Drive wheel body for a robot mower, 40,000 a year. Datum: the wheel's inner face, z outward.

It is formed round a steel core from z 8 to 39. The core is 18 mm thick with six round ribs along it, 21.6 mm over the ribs, and has a 24 × 3 mm flange at the inner end. A screw and a 22 mm washer clamp the core's outer end to the motor shaft, so that end must stay bare.

Outside, a soft tyre is moulded on from z 4 to 48; it makes the wheel 210 mm across and 50 wide. A cap 83.8 mm across, with a rim 2.4 mm high, snaps on over the screw. The motor's seal housing, 28 mm across, reaches to z 4.

Torque is 12 N m at peak, and the wheel carries about 80 N. It runs in wet grass, soil and sun.

At peak torque each of the core's six ribs pushes with 12,000 / (6 × 9.9) = 202 N on 1.8 × 28 mm of plastic, about 4 MPa. Glass-filled polypropylene carries that and takes up hardly any water, so the wheel is injection moulded round the core.

A hub 26.6 mm across leaves at least 2.2 mm of plastic over the core's ribs. From it a 3 mm web runs out at z 36 to 39, then slopes up to the rim. The rim is a 3 mm barrel of 93 mm radius that tapers slightly outward, so it leaves the mould. Five hollow spokes stand out from the web, and five ribs behind it, between the spokes, tie hub and rim together.

Five hooks reach 0.5 mm over the cap's rim. Each has a window in the web beneath it, through which the mould forms its underside without a slide.

CAD program (CadQuery, mm):

```python
"""Wheel."""

import math
import cadquery as cq

WHEEL_W = 50
WALL, DRAFT, FINE = 3, 1, 0.6  # usual wall; degrees of draft on walls, and on ribs and pins
RIM_R = 93
SPOKES = 5
HUB_Z, WEB_Z, CAP_R = 8, 39, 42
CORE_D, CORE_RIBS, CORE_FLANGE, WHEEL_HUB = 18, (6, 3.6), (24, 3), 26.6  # steel core of the hub: its ribs' number and diameter, its flange; the plastic round it
CAP_LEDGE, CAP_HOOK = 2.4, (0.6, 8)  # top of the cap's rim; reach and width of the five hooks over it
DRIVE_SHAFT = 12
DRIVE_HEX = 10


def slope(degrees):
    return math.tan(math.radians(degrees))


def drafted(corners, z0, z1, draft=DRAFT):
    """A prism on the outline at z0 that narrows toward z1."""
    return cq.Workplane(origin=(0, 0, z0)).polyline(corners).close().extrude(z1 - z0, taper=draft)


def post(z0, z1, d, draft=FINE):
    """A round boss on the axis, d across at z0, that narrows toward z1."""
    length = abs(z1 - z0)
    cone = cq.Solid.makeCone(d / 2, d / 2 - length * slope(draft), length, cq.Vector(0, 0, z0), cq.Vector(0, 0, z1 - z0))
    return cq.Workplane(obj=cone)


def across(profile, width):
    """A side profile (x, z) drawn out to the width, half to each side."""
    return cq.Workplane("XZ").polyline(profile).close().extrude(width / 2, both=True)


def turned(profile):
    """A profile (radius, z) turned about z."""
    return cq.Workplane("XZ").polyline(profile).close().revolve(360, (0, 0, 0), (0, 1, 0))


def around(body, start):
    """Copies of the body about z, one per spoke, the first at the angle start."""
    return cq.Workplane().newObject(
        [body.val().rotate((0, 0, 0), (0, 0, 1), start + i * 360 / SPOKES) for i in range(SPOKES)]
    )


WHEEL_SHOULDER = WHEEL_W - 2
WHEEL_BARREL = [(RIM_R, 4), (RIM_R - 0.8, WHEEL_SHOULDER)]  # under the tyre


def make_wheel_core():
    """Moulded into the wheel. It takes the gear motor's 10 mm hexagon over its whole length, and the screw clamps it to the shaft's shoulder."""
    (ribs, d), (flange, thick) = CORE_RIBS, CORE_FLANGE
    return (
        cq.Workplane(origin=(0, 0, HUB_Z))
        .circle(CORE_D / 2)
        .extrude(WEB_Z - HUB_Z)
        .polarArray(CORE_D / 2, 0, 360, ribs)
        .circle(d / 2)
        .extrude(WEB_Z - HUB_Z)
        .edges("|Z")
        .filter(lambda e: abs(math.hypot(e.Center().x, e.Center().y) - CORE_D / 2) < 0.01)
        .fillet(0.8)
        .union(cq.Workplane(origin=(0, 0, HUB_Z)).circle(flange / 2).extrude(thick))
        .cut(cq.Workplane().polygon(6, DRIVE_HEX + 0.05, circumscribed=True).extrude(WEB_Z))
    )


under, face, end = WEB_Z - WALL, WHEEL_SHOULDER, HUB_Z + CORE_FLANGE[1]
spoke = [(CAP_R + 1.5, -10), (76, -15), (76, 15), (CAP_R + 1.5, 10)]
hollow = [(CAP_R + 4.5, -7.5), (76, -12), (76, 12), (CAP_R + 4.5, 7.5)]
(reach, wide), ledge = CAP_HOOK, WEB_Z + CAP_LEDGE + 0.2
hook = [(CAP_R - reach, ledge), (CAP_R + 1, ledge), (CAP_R + 1, ledge + 2.9), (CAP_R + 0.3, ledge + 2.9), (CAP_R - reach + 0.02, ledge + 0.9)]
window = [(CAP_R - 3, -wide / 2 - 1), (CAP_R + 0.4, -wide / 2 - 1), (CAP_R + 0.4, wide / 2 + 1), (CAP_R - 3, wide / 2 + 1)]

wheel = turned([(0, under), (68.5, under), (75, face - WALL), (RIM_R - 3.7, face - WALL), (RIM_R - WALL, 4), *WHEEL_BARREL, (73.4, face), (67, WEB_Z), (0, WEB_Z)])
wheel = wheel.union(turned([(CAP_R, WEB_Z), (CAP_R + 2.8, WEB_Z), (CAP_R + 2.6, face - 1), (CAP_R + 0.1, face - 1)]))  # seat of the cap

wheel = wheel.union(around(drafted(spoke, WEB_Z, face - 2, 12).intersect(post(WEB_Z, face, 138, -35.5)), 18))
wheel = wheel.cut(around(drafted(hollow, under, face - 2 - WALL + 0.3, 10).intersect(post(under, face, 2 * 68)), 18))

# a hook for the cap, and the window that the core reaches it through
wheel = wheel.union(around(across(hook, wide), 18))
wheel = wheel.cut(around(drafted(window, under, ledge), 18))

wheel = wheel.union(post(under, end, WHEEL_HUB))

# ribs under the web, between the spokes
top = 2.9 / 2
bottom = top - (face - 1 - HUB_Z) * slope(FINE)
rib = (
    cq.Workplane("YZ", origin=(8, 0, 0))
    .polyline([(-bottom, HUB_Z), (bottom, HUB_Z), (top, face - 1), (-top, face - 1)])
    .close()
    .extrude(RIM_R - 2 - 8)
    .intersect(across([(0, end + 1), (15, end + 1), (45, 22), (RIM_R, 22), (RIM_R, face - 1.5), (74.2, face - 1.5), (67.8, WEB_Z - 1.5), (0, WEB_Z - 1.5)], 4))
)
wheel = wheel.union(around(rib, 18 + 180 / SPOKES))

wheel = wheel.cut(make_wheel_core())
wheel = wheel.cut(cq.Workplane(origin=(0, 0, HUB_Z)).circle((DRIVE_SHAFT + 1) / 2).extrude(WEB_Z - HUB_Z))

result = wheel
```
